Where the palm pushes and the oil leaves: that is this part of a hand pump. Zero is the shoulder of the hollow stem that carries it, up positive.

The stem is 12.7 mm across at the shoulder. Above it stands an 11 mm spigot, 16 high, narrowing 0.8° a side, with a groove 0.25 mm deep from 7 to 7.9. The joint must hold and seal. A 7 mm glass ball in the spigot rests with its centre at +11 and may lift 3.5 mm; this part stops it.

At full press a fixed 13.5 mm bore surrounds this part from +4.2 to +6.5, and a 30 mm collar with a 13.8 mm hole reaches up to +8.4.

The outlet takes soft hose of 9.5 mm bore, at least 70 mm from the axis. Stay below +50 and within 120 × 60 mm. The push is 80 N, sometimes near the edge. Oil and cleaner, 500,000 a year.

One PP moulding makes pad, spout and socket. The pad is 44 × 48 mm and 14 high, hollow with 1.4 mm walls. Its rim is at +22, so 13.6 mm stays free above the collar at full press.

The socket is 0.15 mm tight on the spigot, with a bead for the groove. It is 13 mm outside at its foot, so it enters the fixed bore. Its end bears on about 21 mm², which gives 80 / 21 = 3.8 MPa. Three 0.9 mm gussets carry the pad's rear and sides to it; an edge push still needs a load test. A rib in the socket stops the ball at +18.

The spout is open underneath, with an oval passage along its roof. A straight core forms the passage and draws out through the tip, so the tip turns down only 20°. The tip is 9.8 mm with a 10.5 mm barb for the hose, and its end lies 81 mm out.

The model, in CadQuery:

```python
"""Head. Zero is the pad's rim on the stem's axis, 22 mm above the stem's shoulder; x runs along the spout.

But bead_h and spigot_h count from that shoulder, and seam_z, outlet_ball_z and head_z from 106 mm below it.
"""

import cadquery as cq
from math import cos, radians, sin, tan

wall, blend = 1.2, 0.3
draft_angle = 0.8
draft, pin_draft = tan(radians(draft_angle)), tan(radians(0.5))  # of the socket's bore; and of the passage's core, the gussets and the ball's rib
grip = 0.15
ball_lift = 3.5
stem_d, seam_z, seam_edge = 13, 106, 0.15
spigot_d = 11
spigot_h = 16
bead = 0.25
bead_h = 7
bead_w = 0.5
bead_ramp = 0.3
outlet_ball_d = 7
outlet_ball_z = 117
head_z, head_h, head_wall, head_draft, head_edge = 128, 14, 1.4, 2, 2.1
pad_front, pad_widest, pad_rear = 19.5, 2, -24.5
pad_front_w, pad_w, pad_rear_w, pad_corner = 42, 48, 32, 2.8
crown_r, fall_x, rear_h = 110, -4, 7
spout_root_w, spout_end_w, spout_end, spout_rise = 22, 11, 71, 7.5
pipe_d, pipe_h = 8.6, 10.3
rib_t, rib_front = 1.1, 1  # a rib in the socket stops the outlet ball
gusset_t, gusset_root_h, gusset_tip_h = 0.9, 5, 9  # they carry the palm's force from the pad's rear and sides to the socket
channel_steps = [(57, 12), (63, 8.5)]  # end and ceiling of the hollow beside the pipe
passage_w, passage_t, passage_h = 6.4, 5.2, 9.5  # an oval, at the spout's end
tip_d, tip_h, tip_fairing, tip_bore_d = 9.8, 11, 14, 7.4
tip_bend_r, tip_angle = 17, 20  # turned down no further than lets the passage's straight core draw out
barb_d, barb_l, barb_lead_d = 10.5, 4, 9.2  # tip and barb grip a hose of 3/8 inch bore
spout_plane = cq.Plane(origin=(spout_end, 0, tip_h), xDir=(0, 1, 0), normal=(1, 0, 0))
bend = radians(tip_angle)
barb_plane = cq.Plane(
    origin=(spout_end + tip_bend_r * sin(bend), 0, tip_h - tip_bend_r + tip_bend_r * cos(bend)),
    xDir=(0, 1, 0),
    normal=(cos(bend), 0, -sin(bend)),
)


def turned(*points):
    """A body of revolution about z, from points (diameter, height)."""
    return cq.Workplane("XZ").polyline([(d / 2, z) for d, z in points]).close().revolve(360, (0, 0), (0, 1))


def taper(d, z, crest, ramp):
    """Profile points of the socket's bore, upward from z, with a waist: the ramped bead that snaps into the spigot's groove."""
    points = [(0, 0.5), (0, bead_h - 0.8), (bead, bead_h), (bead, bead_h + crest), (0, bead_h + crest + ramp), (0, spigot_h - 1)]
    return [(d - 2 * (draft * along + sunk), z + along) for sunk, along in points]


def spout_half(x):
    """Half the spout's width at x, at the level of the rim."""
    return (spout_root_w + (spout_end_w - spout_root_w) * (x - pad_front) / (spout_end - pad_front)) / 2


def pad_body(inset):
    """The crowned pad with its spout; with an inset, the room under the pad."""
    front, rear, top, far = pad_front - inset, pad_rear + inset, head_h - inset, spout_end + 5
    axis_z, heel = head_h - crown_r, (pad_rear - 1, rear_h - 1.3 * inset)
    crown = (
        cq.Workplane("XZ")
        .moveTo(*heel)
        .lineTo(heel[0], axis_z)
        .lineTo(far + 1, axis_z)
        .lineTo(far + 1, top)
        .lineTo(fall_x, top)
        .tangentArcPoint(heel, relative=False)
        .close()
        .revolve(60, (0, axis_z), (1, axis_z))
        .rotate((0, 0, axis_z), (1, 0, axis_z), -30)
    )
    front_y, widest_y, rear_y = pad_front_w / 2 - inset, pad_w / 2 - inset, pad_rear_w / 2 - inset
    plan = (
        cq.Sketch()
        .arc((front, front_y), (pad_widest, widest_y), (rear, rear_y))
        .segment((rear, rear_y), (rear, -rear_y))
        .arc((rear, -rear_y), (pad_widest, -widest_y), (front, -front_y))
    )
    nose = [(front, -front_y), (front, front_y)]
    if not inset:
        nose[1:1] = [(front, -spout_half(front)), (far, -spout_half(far)), (far, spout_half(far)), (front, spout_half(front))]
    for start, end in zip(nose, nose[1:]):
        plan = plan.segment(start, end)
    plan = plan.assemble().vertices().fillet(pad_corner - inset).reset()
    return (
        cq.Workplane("XY")
        .placeSketch(plan)
        .extrude(head_h + 1, taper=head_draft)
        .intersect(crown)
        .edges()
        .filter(lambda e: e.BoundingBox().zmin > 1 and abs(e.Center().x - fall_x) > 0.1)  # the crown's rim
        .fillet(head_edge - inset)
    )


def head_bores():
    """The socket, round the rib that stops the outlet ball; and the spout's passage, which widens for its core and flares at the mouth."""
    mouth, roof, rib_end = seam_z - head_z, passage_h + passage_t / 2, outlet_ball_z + outlet_ball_d / 2 + ball_lift - head_z
    rib_h = head_h - rib_end
    rib = (
        cq.Workplane("XY", origin=(rib_front - stem_d / 2, 0, rib_end))
        .rect(stem_d, rib_t)
        .workplane(offset=rib_h)
        .rect(stem_d + 2 * pin_draft * rib_h, rib_t + 2 * pin_draft * rib_h)
        .loft(ruled=True)
    )
    socket = (
        turned((0, mouth), (spigot_d + 2 * blend, mouth), *taper(spigot_d - grip, mouth, bead_w, bead_ramp),
               (spigot_d - 1, roof), (0, roof))
        .faces(">Z").edges("%CIRCLE").fillet(blend)
        .rotate((0, 0, 0), (0, 0, 1), 180)
        .cut(rib)
    )
    near, far = stem_d / 4 - spout_end, 3 * barb_l
    flare = turned((0, 0), (tip_bore_d - 2 * barb_l * tan(radians(tip_angle)), 0), (tip_bore_d, barb_l), (0, barb_l))
    passage = (
        cq.Workplane("YZ", origin=(spout_end + near, 0, passage_h))
        .ellipse(passage_w / 2 + pin_draft * near, passage_t / 2 + pin_draft * near)
        .workplane(offset=far - near)
        .ellipse(passage_w / 2 + pin_draft * far, passage_t / 2 + pin_draft * far)
        .loft()
        .union(flare.val().moved(barb_plane.location))
    )
    return [socket, passage]


def spout_tip():
    """The turned-down tip: a fairing out of the spout, the bend, and the hose's barb."""
    fairing = turned((0, -tip_fairing), (tip_d / 2, -tip_fairing), (tip_d, 0), (0, 0))
    barb = turned((0, 0), (tip_d, 0), (barb_d, 0.15), (barb_lead_d, barb_l), (0, barb_l))
    return (
        cq.Workplane(spout_plane)
        .circle(tip_d / 2)
        .revolve(tip_angle, (0, -tip_bend_r), (1, -tip_bend_r))
        .union(fairing.val().moved(spout_plane.location))
        .union(barb.val().moved(barb_plane.location))
    )


mouth, root = seam_z - head_z, pad_front - 4

sections = []
for x, h in ((stem_d / 2 - 1, gusset_root_h), (-pad_rear, gusset_tip_h)):
    half = gusset_t / 2 + pin_draft * (head_h - h)
    corners = [(x, -gusset_t / 2, h), (x, gusset_t / 2, h), (x, half, head_h), (x, -half, head_h)]
    sections.append(cq.Wire.makePolygon([cq.Vector(*p) for p in corners], close=True))
gusset = cq.Solid.makeLoft(sections)

hollow = pad_body(head_wall)
for end, ceiling in channel_steps:  # the spout is open underneath
    near, far = spout_half(root) - wall, spout_half(end) - wall
    channel = (
        cq.Workplane("XY")
        .polyline([(root, -near), (end, -far), (end, far), (root, near)])
        .close()
        .extrude(ceiling, taper=head_draft)
    )
    hollow = hollow.union(channel)
pipe_web = (  # the pipe hangs from the roof
    cq.Workplane("YZ")
    .polyline([(-pipe_d / 2, pipe_h), (pipe_d / 2, pipe_h), (pipe_d / 2 + 0.1, head_h), (-pipe_d / 2 - 0.1, head_h)])
    .close()
    .extrude(spout_end)
)
hollow = hollow.cut(pipe_web)
for angle in (90, 180, 270):
    hollow = hollow.cut(gusset.moved(cq.Location(cq.Vector(0, 0, 0), cq.Vector(0, 0, 1), angle)))

below_spout = (  # the spout's rising lower edge, and its end
    cq.Workplane("XZ")
    .polyline([(pad_front + pad_corner, 0), (2 * spout_end, 0), (2 * spout_end, 2 * head_h), (spout_end, 2 * head_h), (spout_end, spout_rise)])
    .close()
    .extrude(pad_w, both=True)
)
pipe = (  # the pipe's round underside
    cq.Workplane("YZ")
    .moveTo(-pipe_d / 2, pipe_h)
    .threePointArc((0, pipe_h - pipe_d / 2), (pipe_d / 2, pipe_h))
    .close()
    .extrude(spout_end)
)
stem = turned((0, mouth), (stem_d - 2 * seam_edge, mouth), (stem_d, mouth + 2 * seam_edge), (stem_d + 0.7, head_h - 1), (0, head_h - 1))

head = pad_body(0).cut(below_spout).cut(hollow).union(pipe).union(spout_tip()).union(stem)
for bore in head_bores():
    head = head.cut(bore)

result = head
```
